A pump and a flow meter hang under a drone's spray tank, and this part carries them both.

Origin: the middle of four M4 inserts in the tank's flat underside, at (±30, ±32), x toward the tail. The pump has a flat foot, 72 x 76, with holes on the same four points. It weighs 360 g. The meter, 32 x 30 and 45 g, must hang at (35, 96) so that its hoses run straight. It has M3 threads in its top at x = 26 and 44, y = 96, so its screws come from above. The tank's flat underside ends before y = 88, and from there its wall slopes up and away. A hard landing gives 3.6 g. Everything here drips with spray. 300 a year.

The pump could bolt straight to the tank, but the meter has nothing above it: its place is beyond the flat. So one flat plate is caught between pump and tank on the same four screws and reaches out sideways to the meter.

The main part is 76 x 80, enough to back the pump's whole foot. A tongue, 36 wide, runs out to y = 106. At y = 96 the tank's wall has already begun to rise, so the meter's two screw heads lie on top of the tongue without touching it.

The meter hangs 64 beyond the pump's screws. At 3.6 g the meter weighs 1.6 N, which makes about 100 N mm and 4 MPa in 2 mm of 6061-T6. Handling sets the thickness more than load does.

It is laser-cut with 4.5 and 3.4 holes and 4 mm corner radii, and deburred along every edge, so that nothing sharp faces the hoses or the tank, then anodised against the spray.

The part in build123d (millimetres):

```python
"""Pump plate."""

import math
from build123d import *

def sin(degrees):
    return math.sin(math.radians(degrees))


def cos(degrees):
    return math.cos(math.radians(degrees))


def corners(x, y):
    return [(x, y), (-x, y), (-x, -y), (x, -y)]


CLEAR = {3: 3.4, 4: 4.5, 5: 5.5, 6: 6.6}  # ISO 273 medium
PLATE_T = 2
PUMP_SCREWS = corners(30, 32)
METER_AT = (35, 96)
METER_SCREWS = ((-9, 0), (9, 0))
UP = (Align.CENTER, Align.CENTER, Align.MIN)
CUT = Mode.SUBTRACT


def turned(points, bearing, shift=(0, 0)):
    return [(shift[0] + x * cos(bearing) - y * sin(bearing), shift[1] + x * sin(bearing) + y * cos(bearing)) for x, y in points]


def drill(points, d, z0, z1):
    with Locations(*[(x, y, z0) for x, y in points]):
        Cylinder(d / 2, z1 - z0, align=UP, mode=CUT)


with BuildPart() as plate:
    with BuildSketch() as sketch:
        Rectangle(2 * PUMP_SCREWS[0][0] + 16, 2 * PUMP_SCREWS[0][1] + 16)
        with Locations((METER_AT[0] - 2, 0)):
            Rectangle(36, METER_AT[1] + 10, align=(Align.CENTER, Align.MIN))
        fillet(sketch.vertices(), 4)
    extrude(amount=-PLATE_T)
    drill(PUMP_SCREWS, CLEAR[4], -PLATE_T, 0)
    drill(turned(METER_SCREWS, 0, METER_AT), CLEAR[3], -PLATE_T, 0)

result = plate.part
```
